- Job: joins the rod of a robot arm's counterbalance to a fork cast in the light-alloy upper arm.
- Datum: the floor of the fork's blind 40 mm bore, measured outward along its axis.
- Inner ear: 0 to 29 mm. Slot: 29 to 67. Outer ear: 67 to 112, then a recess of 68 mm diameter, open at 143.
- An M12 thread runs inward from the floor, on the axis.
- In the slot sits a spherical plain bearing, 40 mm bore, 28 wide, its middle at 48 mm.
- Load: 36 kN across the pin in a fast stroke, always a pull, while the arm rocks through 129°.
- The fork must not be squeezed together.
- Nothing may stand out of the recess; dust and hose water reach it.
- 400 a year.

The pin must carry 36 kN across a 38 mm slot and stay put without clamping the ears. It is turned from 42CrMo4 bar and blackened.

- **Shank:** 39.97 mm, so it slides into the 40 mm bores by hand. Taking the ears' reactions at their middles, 75 mm apart, the moment is 36,000 × 33.5 × 41.5 / 75 = 667 N m, or about 108 MPa in the hollow section.
- **Bore:** 13.5 mm right through, for one long M12 screw into the fork's floor.
- **Length:** 121 mm. The screw draws the pin's end onto the floor. The underside of the 58 × 8 mm head then lies at 113 mm, 1 mm clear of the outer ear, so the screw's pull stays in the inner ear and the slot keeps its width.
- **Head:** its outer face is at 121 mm, which leaves 22 mm of recess for the screw's head.

A 0.8 mm chamfer at the inner end leads the pin in.

With a plain head, the pin would have nothing to be pulled out by. The fork's bore is blind, water can rust the blackened shank fast in it, and the 1 mm under the head is too little for a puller's claws. So the head's outer face has two M6 threads, 12 mm deep, opposite each other on a 28 mm circle; they clear the screw's 18 mm head by 2 mm. The counterbalance always pulls on the pin, so the arm is first propped and the counterbalance's oil pressure let off. Then, with that screw out, two M6 screws through a bar across the recess's mouth draw the pin.

CAD program (build123d, mm):

```python
"""Eye pin. Its z runs inward from the head's outer face, so the brief's datum, the bore's floor, lies at z = 121. EYE_PIN_Y holds its two ends as they lie across the robot."""

import math
from collections import namedtuple
from build123d import *

EYE = "eye"  # an outline's node is (a, b, corner radius), or (a, b, radius, EYE): a circle that the outline wraps
LEAD_IN = 0.8  # chamfer at each end of the pin
METRIC = {3: (0.5, 3.4, 5.5, 2.5), 4: (0.7, 4.5, 7, 3), 5: (0.8, 5.5, 8.5, 4), 6: (1, 6.6, 10, 5), 8: (1.25, 9, 13, 6),
          10: (1.5, 11, 16, 8), 12: (1.75, 13.5, 18, 10), 16: (2, 17.5, 24, 14), 20: (2.5, 22, 30, 17)}
Turned = namedtuple("Turned", "outer inner", defaults=((),))  # (radius, z) with z rising
BALL_D = 40
EYE_PIN_Y, EYE_PIN_HEAD = (-313, -192), (58, 8)  # its screw draws the pin onto the bore's floor, and its head stands clear of the outer ear
PULLER_THREAD, PULLER_R = (6, 12), 14  # two threads in the head draw a rusted pin out: diameter and length of each, and its distance from the axis


def outline(nodes, grow=0.0):
    """A closed wire of lines and tangent arcs through nodes that run counter-clockwise, moved outward by grow."""
    unit = lambda a: Vector(math.cos(a), math.sin(a))
    spots = [(Vector(n[0], n[1]), n[2] if EYE in n else 0) for n in nodes]
    normals = [math.atan2((b - a).Y, (b - a).X) - math.acos((ra - rb) / (b - a).length) for (a, ra), (b, rb) in zip(spots, spots[1:] + spots[:1])]
    bends = []
    for node, (centre, r), before, after in zip(nodes, spots, normals[-1:] + normals, normals):
        turn = (after - before) % math.tau
        if not r:
            turn -= math.tau * (turn > math.pi)
            r = math.copysign(node[2], turn)
            centre -= unit(before + turn / 2) * ((r or -grow) / math.cos(turn / 2))
        bends.append([centre + unit(before + turn * f) * (r + grow) for f in (0, 0.5, 1)] if r else [centre])
    edges = []
    for bend, following in zip(bends, bends[1:] + bends[:1]):
        if len(bend) > 1:
            edges.append(Edge.make_three_point_arc(*bend))
        edges.append(Edge.make_line(bend[-1], following[0]))
    return Wire(edges)


def lathed(nodes, place=Location()):
    """A section of (radius, z, corner radius) revolved about a place's z."""
    return Solid.revolve(Plane.XZ * Face(outline([(*n, 0)[:3] for n in nodes])), 360, Axis.Z).moved(place)


def steps(*rounds, start=0, ends=(LEAD_IN, LEAD_IN), inside=False):
    """A turned contour from (diameter, z at its end) steps, with a chamfer at each end, and at the end of a step that names one. A chamfer is one size, or (across, along)."""
    points, sign = [], 1 if inside else -1
    for k, (d, end, *own) in enumerate(rounds):
        chamfers = (0 if k else ends[0], ends[1] if k == len(rounds) - 1 else (*own, 0)[0])
        (a0, l0), (a1, l1) = (c if isinstance(c, tuple) else (c, c) for c in chamfers)
        points += [*([(d / 2 + sign * a0, start)] if a0 else []), (d / 2, start + l0), (d / 2, end - l1), *([(d / 2 + sign * a1, end)] if a1 else [])]
        start = end
    return points


EYE_PIN_L = EYE_PIN_Y[1] - EYE_PIN_Y[0]
EYE_PIN = Turned(steps((EYE_PIN_HEAD[0], EYE_PIN_HEAD[1]), (BALL_D - 0.03, EYE_PIN_L)), steps((METRIC[12][1], EYE_PIN_L), ends=(0, 0), inside=True))
shape = EYE_PIN

inner = shape.inner or [(0, shape.outer[0][1]), (0, shape.outer[-1][1])]

d, tapped = PULLER_THREAD
pitch = METRIC[d][0]
r, depth = (d - pitch) / 2, tapped + 3 * pitch  # the tap drill runs three pitches deeper
puller_hole = [(0, 0), (d / 2, 0), (d / 2, tapped), (r, tapped), (r, depth), (0, depth + 0.6 * r)]

result = lathed([*shape.outer, *reversed(inner)]) - [lathed(puller_hole, Pos(x, 0, 0)) for x in (-PULLER_R, PULLER_R)]
```
